The carriage of a laser cutter is driven along its beam by one gear on a planetary gearbox, running in a fixed rack.

Datum: the gearbox's flange face (z = 0), along its shaft.
- Shaft: 22 mm diameter, ending at z = 56, with a 6 mm key from z = 16 to 52 that stands 2.5 mm proud.
- A centring spigot on the gearbox reaches z = 10.
- Rack: module 2, straight teeth, 20°, ground, from z = 36 to 60. Its pitch line is 30 mm from the shaft's axis.
- Peak force at the teeth is 2430 N, reversing many times a minute at up to 2.3 m/s.
- No play is allowed between gear and shaft, as it would show in the cut.
- It passes through a 72 mm hole when the drive is lifted out.
- Lubricated by a felt gear. 120 a year.

The rack fixes the teeth: module 2 at 30 mm radius means 30 of them, 24 mm wide. At 2430 N their roots see about 140 MPa, which 42CrMo4 with induction-hardened flanks bears for a long life. The tips measure 64 mm and pass the 72 mm hole.

The fit is the real question. A sliding fit on the key would knock at every reversal. I grind the bore 0.035 mm under the shaft and shrink the gear on. That presses with about 125 MPa and could hold some 500 N m by friction, against 2430 N x 30 mm = 73 N m. The keyway stays as a safeguard. The price is that a worn gear has to be pulled off with force.

A 44 mm hub runs back to z = 12, clear of the spigot, so the fit has nearly the whole shaft to grip. The blank is turned, hobbed and broached.

The model, in build123d:

```python
"""X pinion."""

import math
from build123d import *

REDUCERS = {115: (130, 9, 110, 12, 10, 32, 65, 128, 130, 8, 10, 3), 90: (100, 6.6, 80, 10, 8, 22, 56, 97, 80, 6, 6, 2.5)}
MODULE = 2
PINION_N = 30
RACK_W = 24
RACK_PITCH = math.pi * MODULE
PINION_HUBS, BACKLASH, SHRINK = {115: 54, 90: 44}, 0.08, 0.035  # hubs by reducer; SHRINK: a pinion's interference on its shaft
MESH_T = 12
X_RACK_Z = 1097
CARRIAGE_Z = (1125, 1145)
SIDES = (-1, 1)  # the two flanks of a tooth
ADD, CUT = Mode.ADD, Mode.SUBTRACT


def within(outer, inner):
    return [a * b for a in outer for b in inner]


def about(middle, size):
    return (middle - size / 2, middle + size / 2)


HERE = [Location()]


def block(xs, ys, zs, mode=ADD):
    with Locations((sum(xs) / 2, sum(ys) / 2, sum(zs) / 2)):
        Box(*(abs(b - a) for a, b in (xs, ys, zs)), mode=mode)


def rod(places, d, span, mode=ADD):
    with Locations(*within(places, [Pos(0, 0, sum(span) / 2)])):
        Cylinder(d / 2, abs(span[1] - span[0]), mode=mode)


def turned(points, mode=ADD):
    """A profile of (radius, z), revolved about z."""
    with BuildSketch(Plane.XZ) as section:
        Polygon(*points, align=None)
    revolve(section.sketch, axis=Axis.Z, mode=mode)


def spur_gear(count, span):
    """Involute teeth of 20 degrees; the first points along x."""
    angle, pitch_r = math.radians(20), MODULE * count / 2
    base, root, tip = pitch_r * math.cos(angle), pitch_r - 1.25 * MODULE, pitch_r + MODULE

    def flank(r, side, k):
        pressure = math.acos(base / max(r, base))
        half = (RACK_PITCH / 2 - BACKLASH) / (2 * pitch_r) + math.tan(angle) - angle - math.tan(pressure) + pressure
        turn = 2 * math.pi * k / count + side * half
        return (r * math.cos(turn), r * math.sin(turn))

    with BuildSketch(Plane.XY.offset(span[0])) as outline:
        with BuildLine():
            for k in range(count):
                for side in SIDES:
                    Line(flank(root, side, k), flank(base, side, k))
                    Spline(*[flank(base + (tip - base) * (n / 5) ** 2, side, k) for n in range(6)])
                ThreePointArc(flank(tip, -1, k), flank(tip, 0, k), flank(tip, 1, k))
                ThreePointArc(flank(root, 1, k), flank(root, 0, k + 0.5), flank(root, -1, k + 1))
        make_face()
    extrude(outline.sketch, amount=span[1] - span[0])


size = 90
teeth_from = CARRIAGE_Z[1] + MESH_T - X_RACK_Z - RACK_W

hub, bore, key, key_up = PINION_HUBS[size], REDUCERS[size][5] - SHRINK, *REDUCERS[size][10:]
with BuildPart() as gear:
    spur_gear(PINION_N, (teeth_from, teeth_from + RACK_W))
    span = (REDUCERS[size][3] + 2, teeth_from + RACK_W)
    rod(HERE, hub, span)
    turned([(0, span[0]), (bore / 2 + 1, span[0]), (bore / 2, span[0] + 1), (bore / 2, span[1]), (0, span[1])], CUT)
    block(about(0, key), (0, bore / 2 + key_up + 0.3), span, CUT)  # keyed hub, DIN 6885

result = gear.part
```
